A small carrying catch in the tail of a pipe cutter's handle must fold itself away when it isn't hooked. Its spring has to fit on the catch's 4 mm pin, in a gap 5.3 mm wide between the catch and the handle's wall. From the pin, the folded catch offers a 2 mm peg at (-6.3, -2.8), and the handle a rib about 2.9 mm ahead of the pin, reached 9 mm below it. The catch swings 80° clockwise by thumb, which should take very little force. The yearly need is 60,000.

Fitting on the pin itself, a torsion spring of 0.5 mm wire takes only 4 mm of the gap. The mean diameter is 5 mm, with nearly six turns, and the rate comes to 206,000 × 0.5⁴ / (3,667 × 5 × 5.8) = 0.12 N·mm per degree.

With 30° of preload it holds the catch folded with 3.6 N·mm; swung up by 80°, it reaches about 13 N·mm, which a thumb hardly feels, and about 1,090 MPa in the wire.

Swinging the catch up winds the coil tighter. Its bore closes from 4.5 to 4.3 mm, so it never grips the pin. One straight leg rests on the peg and the other on the rib. Neither needs a hook, because the preload keeps both pressed home.

The part in CadQuery (millimetres):

```python
"""Latch spring, drawn as fitted with the catch folded: wound 30° tighter than it is when free."""

from math import cos, radians, sin
import cadquery as cq


def polar(radius, angle, centre=(0, 0)):
    return centre[0] + radius * cos(radians(angle)), centre[1] + radius * sin(radians(angle))


LATCH_SPRING = (0.5, 2.5, 7, (171.2, 8), (-91, 9), 30)
COIL_GAP = 0.1


def coil_turn(spring):
    _, _, turns, (first, _), (last, _), _ = spring
    return last - first - 180 + 360 * turns


def coil_length(spring):
    return (spring[0] + COIL_GAP) * coil_turn(spring) / 360


def leg_tips(spring):
    _, r, _, (a0, l0), (a1, l1), _ = spring
    return (
        cq.Vector(*polar(l0, a0, polar(r, a0 + 90)), -coil_length(spring) / 2),
        cq.Vector(*polar(l1, a1, polar(r, a1 - 90)), coil_length(spring) / 2),
    )


spring = LATCH_SPRING

wire, r, _, (a0, _), (a1, _), _ = spring
start, end = leg_tips(spring)
out0, out1 = cq.Vector(*polar(1, a0)), cq.Vector(*polar(1, a1))

helix = cq.Wire.makeHelix(wire + COIL_GAP, coil_length(spring), r)
coil = helix.Edges()[0].moved(cq.Location((0, 0, start.z), (0, 0, 1), a0 + 90))
at0, at1 = coil.startPoint(), coil.endPoint()
bend0, bend1 = at0 + out0 * 2, at1 + out1 * 2

path = cq.Wire.assembleEdges(
    [
        cq.Edge.makeLine(start, bend0),
        cq.Edge.makeSpline([bend0, at0], tangents=[-out0, coil.tangentAt(0)]),
        coil,
        cq.Edge.makeSpline([at1, bend1], tangents=[coil.tangentAt(1), out1]),
        cq.Edge.makeLine(bend1, end),
    ]
)

result = (
    cq.Workplane(cq.Plane(origin=start, normal=-out0))
    .circle(wire / 2)
    .sweep(path, transition="transformed")
)
```
